- The fixed foot of a tall aerial mast. The mast is unbolted from it for transport.
- Datum: the mast's axis, on the top face of a sealed steel lid 25 mm thick.
- Above it lies a flange of 400 mm, whose underside is 462 mm over the lid. Its bolts stand on a 336 mm circle, and an air coupling passes it 165 mm from the axis.
- A cable 12 mm thick runs up the axis, through a hole in the lid.
- Bending: 4 kN·m from the current, if the mast's stays go slack.
- It floods when the machine dives, and stands in frost afterwards.
- 4 a year.

A plain tube between lid and flange does the whole job, and needs only two square cuts and a hole. I take S355 tube of 215.9 × 7.9 mm, sawn to 462 mm and welded at both ends.

Its section modulus is about 260 cm³, so 4 kN·m gives 15 MPa. The cable has ample room inside. Outside, the tube's 108 mm radius stays well clear of the air coupling at 165 mm and of the flange's bolts.

Water that gets in would stand on the lid, rust it and freeze. An 11 mm hole through one wall drains all but the last 8.5 mm. Its centre is 14 mm up, which keeps it just above the weld.

The model, in OpenSCAD:

```openscad
// Mast stub.

$fn = 192;

T3 = 3.04;
T25 = 25.4;
T38 = 38.1;
CLEAR_10 = 11;
SHIM = T3;
TRUNK_Z = 2386;
TRUNK_TOP = TRUNK_Z + T38 + SHIM + T25;
MAST_D = 215.9;
MAST_WALL = 7.938;
MAST_FOOT = 2940;

module tube(d, wall, length) {
    linear_extrude(length)
        difference() {
            circle(d = d);
            circle(d = d - 2 * wall);
        }
}

difference() {
    tube(MAST_D, MAST_WALL, MAST_FOOT - T25 - TRUNK_TOP);
    translate([0, 0, 14])
        rotate([90, 0, 90])
            cylinder(d = CLEAR_10, h = MAST_D);  // drain
}
```
